Eight M12 screws hold a carrier's deck down on its hull, and every screw passes through a square tube, 40 mm high with a 3 mm wall. Tightened to about 40 kN, it would crush that tube. Design what takes the clamping force instead. We need 800 a year.

Heights from the hull's top plate, which holds the threads: tube underside 11, tube top 51, then a 2 mm deck sheet on which the screw's head sits. Payload and deck add some 1.3 kN at each screw. A lid on the plate, with screw heads up to 9.3 mm high, must stay clear of the tubes; its cut-outs round the screws are 34 mm across. The part stays with the deck when that is lifted off. Wet outdoor use.

The clamping force should run straight from the deck sheet to the top plate, so this is a plain bush, 51 mm long, right through the tube. It stands out 11 mm below, and that alone keeps the deck 1.7 mm above the lid's screw heads.

It is turned from S235 bar, which welds well into the tube. Bare, it would rust in the wet, so it is painted with the deck after welding. Its lower end face is masked, and so are its seat on the painted top plate and the screw head's seat on the deck sheet, as paint there would creep under the clamping force and slacken the screw. Once the screw is tight, wax sprayed round its head and round the bush's lower end keeps rust off the bare steel. The bore is 13.5 mm for the M12 screw. The outside is 24 mm, which leaves 5 mm all round in the lid's cut-outs. With 0.5 mm chamfers the end faces still have 250 mm², so 40 kN presses on the top plate with 160 MPa. At the upper end the screw's 18 mm head spreads its force through the 2 mm sheet to only about 22 mm across, which leaves 215 mm² and 186 MPa. Both are below the 235 MPa yield; the payload hardly changes that.

The chamfers help the screw in. Otherwise the shape is two diameters and a length, one short lathe operation at 800 a year.

The model, in build123d:

```python
"""Deck bush."""

from build123d import *

HULL_Z = (137, 370)
TOP_T = 12
TOP_Z = HULL_Z[1] + TOP_T
DECK_Z = 450
PANEL_T = 15
DECK_SHEET_T = 2
TUBE = 40
TUBE_Z = DECK_Z - PANEL_T - DECK_SHEET_T - TUBE / 2
BUSH_D = 24
CLEAR = {3: 3.4, 4: 4.5, 5: 5.5, 6: 6.6, 8: 9, 10: 11, 12: 13.5}


def outline(points, plane=Plane.XY):
    """A closed outline; a third number rounds that corner."""
    with BuildSketch() as sketch:
        Polygon(*[p[:2] for p in points], align=None)
        for p in points:
            if len(p) > 2:
                fillet(sketch.vertices().sort_by_distance((*p[:2], 0))[0], p[2])
    face = sketch.sketch.face()
    return plane * (face if face.normal_at().Z > 0 else -face)


def half_section(points):
    """The half section (radius, z) of a round piece; a third number chamfers that corner."""
    corners = []
    for before, p, after in zip([points[-1], *points], points, [*points[1:], points[0]]):
        here = Vector(p[:2])
        corners += [here + (Vector(q[:2]) - here).normalized() * p[2] for q in (before, after)] if len(p) > 2 else [here]
    return outline([(c.X, c.Y) for c in corners], Plane.XZ)


outside = BUSH_D
bore = CLEAR[12]
length = TUBE_Z + TUBE / 2 - TOP_Z
edge = 0.5

with BuildPart() as part:
    revolve(half_section([(bore / 2, 0, edge), (outside / 2, 0, edge), (outside / 2, length, edge), (bore / 2, length, edge)]), Axis.Z)

result = part.part
```
